Motors, battery and boards of our pool robot share one dry box; you have the lower part. It works 2.5 m deep and is tested at 0.5 bar.

Datum: pool floor under the front axle, x across, y rearward, z up. Inside go a battery (142 × 42 × 68 mm), a 10 g drying pouch (10 × 34 × 30 mm) and two gearmotors, 37 mm across and 72 long. Their 8 mm shafts leave sideways at y 45, z 71.6; their faces lie at x ±106.5, with a 14 mm boss, 3 mm high, round the shaft and four M3 holes on a 31 mm circle. Outside, each shaft gets a seal flange, seated at x ±120, with a 39.8 mm spigot, a 39.5 × 2 mm O-ring round it and three screws on a 27 mm radius. A flat cover closes the top at z 120; a pump motor, 52 mm across and 76 long, hangs from it at y 53. The box stands on the hull floor at z 19, over 4.6 mm holes at (±92, 34) and (±92, 110). Below z 80, stay behind y 17; above that, behind y 2.5; everywhere, ahead of y 144.5. The hull is 272 mm wide inside. 20,000 a year.

One moulded tub leaves a single long joint to seal, at the top. PP-GF30 holds its shape under the screws better than plain PP and hardly takes up water. Walls are 3 mm, with ribs under the floor against the water pressure.

The rim carries a groove 2.35 mm deep for a 3 mm O-ring, which squeezes it by about a fifth. Twelve screws, at most 71 mm apart, stand outside the groove, so they need no seals. Groove and sealing face lie in one half of the mould, so no parting line crosses them.

Each gearmotor is screwed to a 3.5 mm wall. Round it, a collar 47 mm across carries the seal flange, which also covers the motor's screws. Side cores form the collars.

A partition, 1.4 mm thick at the top and 2.9 at the foot, keeps the pump motor's heat off the cells, low walls cradle the battery, and a pocket grips the drying pouch. Four feet reach the hull floor.

The model, in CadQuery:

```python
"""Motor box."""

import math
import cadquery as cq


def polar(r, degrees, at=(0, 0)):
    return at[0] + r * math.cos(math.radians(degrees)), at[1] + r * math.sin(math.radians(degrees))


def both(*spots):
    return [(side * x, y) for x, y in spots for side in (-1, 1)]


DRAFT = 0.6  # degrees, on walls, ribs and bores
WALL = 2.4  # the robot's thinner parts; here it only sets CORNER
HEAVY = 3.0  # the box's walls, and the hull's floor
CORNER, HEAVY_CORNER = WALL / 2, HEAVY / 2  # radii inside the corners of walls; the outside has one wall more
ROOT = 0.7  # radius at the root of a rib or boss
PILOT = {3.5: 2.85, 4.2: 3.4}
BOSS = {3.5: 7.2, 4.2: 8.6}
TRACK_PITCH = 10.5
BELT = 3.5
CLEAT = 3.0
FRONT_TEETH = 40
FRONT_R = FRONT_TEETH * TRACK_PITCH / math.tau  # pitch radius of the track's wheel
FRONT = (0, FRONT_R + BELT / 2 + CLEAT)  # axles, as (y, z)
MODULE = 1.5
RING_TEETH = 75
PINION_TEETH = 15
PINION = (MODULE * (RING_TEETH - PINION_TEETH) / 2, FRONT[1])
FLOOR = 16
BOX_HALF, BOX_Y, BOX_LENGTH, BOX_FLOOR, BOX_RIM = 109.3, 73.5, 112, 30, 120
BOX_PLAN = (2 * BOX_HALF, BOX_LENGTH, 9, (0, BOX_Y))  # width, length, corner radius, centre
BOX_FLANGE = (2 * BOX_HALF + 29, BOX_LENGTH + 28, 14, (0, BOX_Y))
MOTOR_WALL, COLLAR_X = 3.5, 110
MOTOR_FACE = COLLAR_X - MOTOR_WALL
BOX_SCREWS = [(0, 8.5), (0, 138.5), *both((57, 8.5), (113.2, 13.6), (118.5, 84), (113.2, 133.4), (57, 138.5))]
BOX_FEET = both((92, 34), (92, 110))
BOX_RIBS = (-66, -22, 22, 66)
GUSSETS = (38, 58, 106)
PARTITION_Y, PARTITION_HALF, PARTITION_TOP = 82.3, 42, 106  # between the pump motor and the cells
GROOVE_IN = -0.2
GROOVE_WIDTH = 4
GROOVE_DEPTH = 2.35
COLLAR, COLLAR_D, COLLAR_BORE = 10, 47, 40
FLANGE_SCREWS = [polar(27, a) for a in (0, 120, 240)]
GEARMOTOR_SCREWS = [polar(15.5, a) for a in (45, 135, 225, 315)]  # M3 on the 31 circle of a 37 mm gearbox
DESICCANT = (-90, 104)
POUCH = (10, 34, 30)
CELL_PITCH = 20
SERIES = 7
PACK_Y = 105


def slope(degrees=DRAFT):
    return math.tan(math.radians(degrees))


def section(plan, z, grow=0):
    """A rectangle (width, length, corner radius, centre) at z, moved outward by grow."""
    width, length, r, at = plan
    sketch = cq.Sketch().rect(width + 2 * grow, length + 2 * grow)
    if r:
        sketch = sketch.vertices().fillet(r + grow)
    return sketch.moved(cq.Location((at[0], at[1], z)))


def prism(plan, z0, z1, grow=0, draft=0):
    """The section at z0, carried to z1; it narrows on the way by the draft."""
    if not draft:
        return cq.Workplane().placeSketch(section(plan, z0, grow)).extrude(z1 - z0)
    end = grow - abs(z1 - z0) * slope(draft)
    return cq.Workplane().placeSketch(section(plan, z0, grow), section(plan, z1, end)).loft(ruled=True)


def rod(d, tip, root):
    """A round post, d across at its tip and drafted toward its root."""
    high = abs(root - tip)
    return cq.Solid.makeCone(d / 2, d / 2 + high * slope(), high, cq.Vector(0, 0, tip), cq.Vector(0, 0, root - tip))


def rib(a, b, root, tip, thick):
    """A straight rib from a to b, thick at its tip and drafted toward its root."""
    dx, dy = b[0] - a[0], b[1] - a[1]
    return (
        prism((math.hypot(dx, dy), thick, 0, (0, 0)), tip, root, draft=-DRAFT)
        .rotate((0, 0, 0), (0, 0, 1), math.degrees(math.atan2(dy, dx)))
        .translate(((a[0] + b[0]) / 2, (a[1] + b[1]) / 2, 0))
    )


def pilot(screw, mouth, floor):
    """The cored hole for a thread-forming screw, with its lead-in."""
    r, way = PILOT[screw] / 2, math.copysign(1, floor - mouth)
    profile = [(0, mouth), (r + 0.4, mouth), (r, mouth + 0.5 * way), (r - abs(floor - mouth) * slope(), floor), (0, floor)]
    return cq.Workplane("XZ").polyline(profile).close().revolve(360, (0, 0, 0), (0, 1, 0)).val()


def spread(tool, points):
    return cq.Workplane().pushPoints(points).eachpoint(lambda loc: tool.moved(loc), True)


def on_collars(tool, points=((0, 0),)):
    """The tool at both gearmotors' collars; z = 0 is the wall's outer face, and the seal flange is seated at z = COLLAR."""
    return (
        cq.Workplane("YZ", origin=(COLLAR_X, *PINION))
        .pushPoints(list(points))
        .eachpoint(lambda loc: tool.moved(loc), True)
        .combine()
        .mirror("YZ", union=True)
    )


def within(low, high):
    return cq.selectors.BoxSelector(low, high, boundingbox=True)


def box_form(t=0, top=BOX_RIM):
    form = prism(BOX_PLAN, BOX_FLOOR + t, top, -t, -DRAFT)
    return form.faces("<Z").edges().fillet(HEAVY_CORNER + HEAVY - t)


floor, rim, pack_end = BOX_FLOOR + HEAVY, BOX_RIM - 4.4, SERIES * CELL_PITCH / 2 + 2

box = box_form().union(prism(BOX_FLANGE, BOX_RIM, rim, draft=1))
box = box.edges(within((-112, 15, rim - 0.1), (112, 132, rim + 0.1))).fillet(HEAVY_CORNER)
box = box.union(spread(rod(BOSS[4.2], BOX_RIM - 16, rim + 1), BOX_SCREWS))

# Webs tie the bosses to the wall, and gussets carry the flange at the ends
for x, y in BOX_SCREWS:
    wall = (max(-100, min(x, 100)), max(BOX_Y - 47, min(y, BOX_Y + 47)))
    box = box.union(rib((x, y), wall, rim + 1, BOX_RIM - 15, 2))
for y in GUSSETS:
    side = (
        cq.Workplane("XZ", origin=(0, y + 2, 0))
        .polyline([(BOX_HALF - 1, rim + 1), (BOX_HALF + 13, rim + 1), (BOX_HALF + 13, rim - 1), (BOX_HALF - 1, rim - 12)])
        .close()
        .extrude(4)
    )
    thin = 14 * slope()
    plan = (
        cq.Workplane(origin=(BOX_HALF, y, rim + 1))
        .polyline([(-2, -1.1), (14, -0.9), (14, 0.9), (-2, 1.1)])
        .close()
        .workplane(offset=-14)
        .polyline([(-2, thin - 1.1), (14, thin - 0.9), (14, 0.9 - thin), (-2, 1.1 - thin)])
        .close()
        .loft(ruled=True)
    )
    box = box.union(side.intersect(plan).mirror("YZ", union=True))

box = box.union(spread(rod(BOSS[4.2], FLOOR + HEAVY, BOX_FLOOR + 1), BOX_FEET))
for x in BOX_RIBS:
    box = box.union(rib((x, BOX_Y - 48), (x, BOX_Y + 48), BOX_FLOOR + 1, BOX_FLOOR - 8, 1.8))
box = box.edges(within((-100, 24, BOX_FLOOR - 0.1), (100, 123, BOX_FLOOR + 0.1))).fillet(ROOT)

box = box.union(on_collars(rod(COLLAR_D, COLLAR, -3)))
box = box.edges(within((-115, 15, 40), (115, 75, 102))).fillet(CORNER)
box = box.union(on_collars(rod(BOSS[3.5], COLLAR, -1.5), FLANGE_SCREWS))
box = box.cut(on_collars(pilot(3.5, COLLAR, -0.7), FLANGE_SCREWS))

groove = prism(BOX_PLAN, BOX_RIM - GROOVE_DEPTH, BOX_RIM + 1, GROOVE_IN + GROOVE_WIDTH).cut(
    prism(BOX_PLAN, rim, BOX_RIM + 2, GROOVE_IN)
)
box = box.cut(box_form(HEAVY, BOX_RIM + 1)).cut(groove)

# Seats for the gearmotors' faces, the battery's cradle, and a pocket that squeezes the desiccant
pocket = (POUCH[0] - 1.2, POUCH[1] - 1.2, 3, DESICCANT)
box = box.union(
    prism(pocket, floor - 1, floor + 20, 2, DRAFT).cut(prism(pocket, floor - 1, floor + 20, draft=-DRAFT))
)
box = box.edges(within((-98, 84, floor - 0.1), (-82, 124, floor + 0.1))).fillet(ROOT)
for y in (PINION[0] - 11, PINION[0] + 11):
    seat = prism((2, 5, 0, (MOTOR_FACE + 1, y)), floor + 10, PINION[1] + 14)
    box = box.union(seat.mirror("YZ", union=True))
cradle = rib((pack_end, PACK_Y - 16), (pack_end, PACK_Y + 16), floor - 1, floor + 14, 1.8)
box = box.union(cradle.mirror("YZ", union=True))
box = box.edges(within((-74, 88, floor - 0.1), (74, 122, floor + 0.1))).fillet(ROOT)

# This wall keeps the pump motor's heat off the cells, and its can off their straps as the cover comes down
box = box.union(rib((-PARTITION_HALF, PARTITION_Y), (PARTITION_HALF, PARTITION_Y), floor - 1, PARTITION_TOP, 1.4))
box = box.edges(within((-44, 80, floor - 0.1), (44, 85, floor + 0.1))).fillet(CORNER)

gland = (
    cq.Workplane("XZ")
    .polyline([(0, 0), (COLLAR_BORE / 2 - 0.08, 0), (COLLAR_BORE / 2, COLLAR - 2.6), (21.5, COLLAR - 2.6),
               (21.5, COLLAR - 0.4), (21.9, COLLAR), (0, COLLAR)])
    .close()
    .revolve(360, (0, 0, 0), (0, 1, 0))
    .edges("<Z")
    .fillet(CORNER)
)
motor_holes = (
    cq.Workplane("YZ", origin=(MOTOR_FACE - 0.1, *PINION))
    .circle(14.2 / 2)
    .pushPoints(GEARMOTOR_SCREWS)
    .circle(3.4 / 2)
    .extrude(MOTOR_WALL + 1.1)
    .mirror("YZ", union=True)
)
box = box.cut(on_collars(gland.val())).cut(motor_holes)
box = box.cut(spread(pilot(4.2, BOX_RIM, BOX_RIM - 14), BOX_SCREWS))
box = box.cut(spread(pilot(4.2, FLOOR + HEAVY, BOX_FLOOR + 0.5), BOX_FEET))

result = box
```
